Two removable pins carry the bed of a 490 kN workshop press on its uprights. The operator draws them forward by hand, unloaded, to change the bed's height. We need 1,200 a year.

Distances run rearward from the bed's front face. The pin passes through 37 mm holes in:
- the bed's front side, 0 to 16 mm
- the front upright, 17 to 32 mm
- the rear upright, 230 to 245 mm
- the bed's rear side, 246 to 262 mm

All these plates yield at 355 MPa. The bed pushes down and the uprights hold up. With the cylinder right over to one side, one pin takes 339 kN, half at the front and half at the rear.

A plastic grip with a 23.9 mm bore, 49 mm deep, goes on the front end. A 6 mm linch pin behind the bed must keep the pin home. The rear holes can't be seen from the front. Expect oil and dust.

Each end of the pin carries 169.5 kN across the small step from upright to bed, and that sets both diameter and steel.

- **Diameter 36 mm:** the upright bears with 169,500/(36 x 15) = 314 MPa, under its 355. A 30 mm pin would give 377.
- **Steel:** the middles of the two bearings lie 16.5 mm apart, so the pin bends with up to 169,500 x 16.5/4,580 = 611 MPa. I therefore turn it from 42CrMo4 and temper it to 39 HRC. Zinc plating keeps rust off.
- **Nose:** the last 28 mm taper to 12 mm, so the tip still enters a 37 mm hole when it is 12 mm off centre.
- **Collar:** 40 mm across, it stops on the bed's front face.
- **Linch pin hole:** 6.2 mm, 266 mm behind the collar's face. The linch pin then sits 1 mm clear of the bed.
- **Grip:** a 24 mm stub, 48 mm long and knurled, holds the plastic grip by its press fit.

CAD program (build123d, mm):

```python
"""Bed pin. From the face of its collar. Its long nose finds the rear holes, and a linch pin behind the bed keeps it home."""

from build123d import *

FACE_Y = 114
PIN_D, PIN_COLLAR, GRIP_L = 36, 6, 52
PIN_STUB = 24  # knurled under the grip
PIN_END = 170
PIN_NOSE = 28
PIN_TIP = 12
LINCH_Y = 135
LINCH_HOLE = 6.2
BED_T = 12
BED_PAD_T = 4
BED_IN = FACE_Y + 1 + BED_PAD_T
BED_OUT = BED_IN + BED_T
RIGHT = (1, 0, 0)
UP = (0, 0, 1)
ORIGIN = (0, 0, 0)


def outline(corners, plane=Plane.XY):
    """A closed outline through corners (x, y) or (x, y, radius)."""
    if sum(a[0] * b[1] - b[0] * a[1] for a, b in zip(corners, corners[1:] + corners[:1])) < 0:
        corners = corners[::-1]
    with BuildSketch(plane) as sketch:
        Polygon(*[c[:2] for c in corners], align=None)
        for x, y, radius in [c for c in corners if len(c) == 3]:
            fillet(sketch.vertices().sort_by_distance((x, y, 0))[0], radius)
    return sketch.sketch


def disc(d, plane):
    with BuildSketch(plane) as sketch:
        Circle(d / 2)
    return sketch.sketch


def turn(profile, mode=Mode.ADD):
    """Revolves corners (diameter, z) or (diameter, z, radius) about z."""
    revolve(outline([(c[0] / 2, *c[1:]) for c in profile], Plane.XZ), Axis.Z, mode=mode)


def rims(part, d, *heights):
    """The round edges of that diameter, at those heights if any are given."""
    return [e for e in part.edges().filter_by(GeomType.CIRCLE) if abs(2 * e.radius - d) < 0.001 and (not heights or any(abs(e.arc_center.Z - z) < 0.001 for z in heights))]


def bore(d, depth, at=ORIGIN, way=UP):
    extrude(disc(d, Plane(at, z_dir=way)), depth, mode=Mode.SUBTRACT)


length, stub = BED_OUT + PIN_END, -PIN_COLLAR - GRIP_L + 4
with BuildPart() as part:
    turn([(0, stub), (PIN_STUB - 2, stub), (PIN_STUB, stub + 3), (PIN_STUB, -PIN_COLLAR), (40, -PIN_COLLAR), (40, 0), (PIN_D, 0), (PIN_D, length - PIN_NOSE), (PIN_TIP, length), (0, length)])
    chamfer(rims(part, 40), 0.4)
    bore(LINCH_HOLE, PIN_D, (-PIN_D / 2, 0, BED_OUT + LINCH_Y), RIGHT)

result = part.part
```
